Between a servo motor's rear shield, which may reach 100 °C, and its encoder lies a plate that carries the encoder, passes as little heat as possible and seals against water jets on both faces. From the shield's face as datum, the shield offers a 30 mm centring seat 1.2 mm deep, M3 threads at radius 28 (90° and 270°) and at radius 43.5 (30°, 150° and 270°), and a 14 mm shaft runs through the middle; a cover of 68 mm inside diameter closes on the rear face and shares the three outer threads. The encoder's leaf spring is held by M3 screws at two points, 29 mm either side of the axis and 6 mm behind the datum, with only bearing drag to resist; 20,000 plates are needed each year.

Low heat flow calls for a resin, and PBT with 30 % glass stays stiff at 100 °C. It is injection moulded, with seal grooves, centring rims and posts formed in one shot.

The plate is 95 mm across and 3 mm thick. Each face has a groove 2.1 mm wide and 1.15 deep for 1.5 mm O-ring cord. Back to back they would leave 0.7 mm of resin, so the front one starts at 33.9 mm radius and the rear one at 37.9. The two inner screws lie inside both seals and the three outer ones outside, so no screw hole bypasses them.

A 1 mm spigot centres the plate in the shield, and a 2 mm lip centres the cover with 0.15 mm of play. Two posts, 7.5 mm across and 3 high, bring the spring to its height. Their 4 mm holes take M3 inserts, since threads in the resin would wear when the encoder is changed.

The part in CadQuery (millimetres):

```python
"""Encoder plate. A resin plate, which keeps the motor's heat from the encoder."""

import math
import cadquery as cq

DRAFT = 1
PLATE_SEAT = (30, 1.2)
M3_HOLE = 3.4
PLATE_D = 95
PLATE_THICK = 3
PLATE_HOLE = 16
PLATE_RINGS = (68, 76)  # O-rings of 1.5 cord toward the shield and the cover
PLATE_GROOVE = (2.1, 1.15)
PLATE_SCREW_R = 28
POST = (29, 7.5, 3)  # radius of its place, diameter, height
COVER_SCREW_R = 43.5
COVER_R = 36.3
COVER_WALL = 2.3


def polar(radius, angle):
    return radius * math.cos(math.radians(angle)), radius * math.sin(math.radians(angle))


COVER_SCREWS = [polar(COVER_SCREW_R, 30 + 120 * k) for k in range(3)]
PLATE_SCREWS = [(0, PLATE_SCREW_R), (0, -PLATE_SCREW_R)]
POSTS = [(POST[0], 0), (-POST[0], 0)]


def circles(places, d, z=0):
    return cq.Workplane("XY", origin=(0, 0, z)).pushPoints(places).circle(d / 2)


COVER_ROOM_R = COVER_R - COVER_WALL

width, depth = PLATE_GROOVE
front, rear = (d / 2 - 0.1 for d in PLATE_RINGS)
spigot, lip, edge, top = PLATE_SEAT[0] / 2 - 0.1, COVER_ROOM_R - 0.15, PLATE_D / 2, PLATE_THICK
plate = (
    cq.Workplane("XZ")
    .polyline([(PLATE_HOLE / 2, 0), (spigot - 2, 0), (spigot - 1.9, -1), (spigot - 0.3, -1), (spigot, -0.6), (spigot, 0),
               (front, 0), (front, depth), (front + width, depth), (front + width, 0), (edge, 0), (edge - 0.05, top),
               (rear + width, top), (rear + width, top - depth), (rear, top - depth), (rear, top),
               (lip, top), (lip - 0.05, top + 1.5), (lip - 0.5, top + 2), (lip - 1.6, top + 2), (lip - 1.7, top), (PLATE_HOLE / 2 + 0.1, top)])
    .close()
    .revolve(360, (0, 0, 0), (0, 1, 0))
)
# Posts for the encoder's leaf spring, with holes for M3 inserts
plate = plate.union(circles(POSTS, POST[1], top).extrude(POST[2], taper=DRAFT))
plate = plate.cut(circles(POSTS, 4, top + POST[2]).extrude(-4.6))
plate = plate.cut(circles(COVER_SCREWS + PLATE_SCREWS, M3_HOLE).extrude(top))

result = plate
```
